The outer joint of a prosthetic thumb turns on a pair of identical side plates, set 3 mm apart. They carry the thumb's end and are swung by a link that runs between them.

With the joint's axis as datum, X toward the thumb's end and Y to its gripping side (mm): the 2.5 mm joint pin turns at the origin, and the link's 2 mm pin turns at (-4.97, -3.36). The thumb's end is a plastic core on two 2 mm pins at (12.2, 0) and (15.8, 0), which the plates must hold tight. Its slots are 1.65 wide and 5.2 high, and end at x 18.2; above them the core begins at x 9.6.

Reckon with 20 N across the thumb, 40 mm from the joint. It gets rained on and washed. We need 600 a year.

The slots allow 1.65 mm, so I take 1.5 mm sheet. The weakest place is the tail at its first pin: 5 mm high, less a 2 mm hole. There 20 N × 27.8 mm = 556 N mm is shared by two plates of 5.85 mm³ section modulus, which gives 48 MPa. Stainless 304 yields above 200 and doesn't rust. A plastic plate of this size would be near its limit.

The outline is cut by laser, and the four holes are reamed. Joint and link holes are 0.03 mm over their pins and run free. The two core holes are 0.02 mm under, so the pins stay in the steel.

A lug of 2.3 mm radius surrounds the link's pin, and 3.5 mm surrounds the joint's. The tail ends at x 18, 0.2 mm short of the slot. In front of the core a shoulder rises on the gripping side and ends 0.1 mm from it.

CAD program (build123d, mm):

```python
"""Thumb plate."""

import math
from collections import namedtuple
from build123d import *

STEEL_TIGHT = 0.02
FREE = 0.03
Tip = namedtuple("Tip", "lean straight bend reach root waist bulb dome")  # lean at the middle joint, lengths, fixed bend, radii
Segment = namedtuple("Segment", "length barrel wide cheek waist crank crank_angle access discs")
THUMB_TIP = Tip(8, 12, 17, 16, 7.2, 6.8, 7.5, 10.5)
THUMB = Segment(38, 12, 20, 6.6, 15, 6, -138, -1, (-1, 1))
TIP_FROM = 9.5
CORE_FROM, CORE_PINS, CORE_TAIL = 7.2, (12.2, 15.8), (18, 2.5)
PLATE_T = 1.5
LUG_R = 2.3  # round the link's pin, on the outer plates
MIDDLE_PIN = 2.5
SMALL_PIN = 2


def polar(r, angle):
    return Vector(r * math.cos(math.radians(angle)), r * math.sin(math.radians(angle)))


def rod(d, start, end, at=Location()):
    """A cylinder along the Z of a frame."""
    return at * Pos(0, 0, min(start, end)) * Solid.make_cylinder(d / 2, abs(end - start))


def belt(*wheels):
    """The outline of a belt laid anticlockwise round circles (x, y, radius); a negative radius is a hollow."""
    runs, edges = [], []
    for (x0, y0, r0), (x1, y1, r1) in zip(wheels, wheels[1:] + wheels[:1]):
        out = math.degrees(math.atan2(y1 - y0, x1 - x0) - math.acos((r0 - r1) / math.hypot(x1 - x0, y1 - y0)))
        runs.append((Vector(x0, y0) + polar(r0, out), Vector(x1, y1) + polar(r1, out)))
    for (a, b), (c, _) in zip(runs, runs[1:] + runs[:1]):
        edges += [Edge.make_line(a, b), Edge.make_tangent_arc(b, b - a, c)]
    return Face(Wire(edges))


def outer_plate_holes(segment, tip):
    return [(Vector(0, 0), MIDDLE_PIN + FREE), (polar(segment.crank, segment.crank_angle - tip.lean), SMALL_PIN + FREE),
            *((Vector(x, 0), SMALL_PIN - STEEL_TIGHT) for x in CORE_PINS)]


segment = THUMB
tip = THUMB_TIP

lug, (end, half) = polar(segment.crank, segment.crank_angle - tip.lean), CORE_TAIL
with BuildPart() as plate:
    with BuildSketch():
        add(belt((lug.X, lug.Y, LUG_R), (CORE_FROM - 1, -half - 4, -4), (end - 1, 1 - half, 1), (end - 1, half - 1, 1),
                 (TIP_FROM + 0.5, half + 0.5, -0.5), (TIP_FROM - 0.6, 6.3, 0.6), (0, 0, 3.5)))
    extrude(amount=PLATE_T)
    add([rod(d, 0, PLATE_T, Pos(p)) for p, d in outer_plate_holes(segment, tip)], mode=Mode.SUBTRACT)

result = plate.part
```
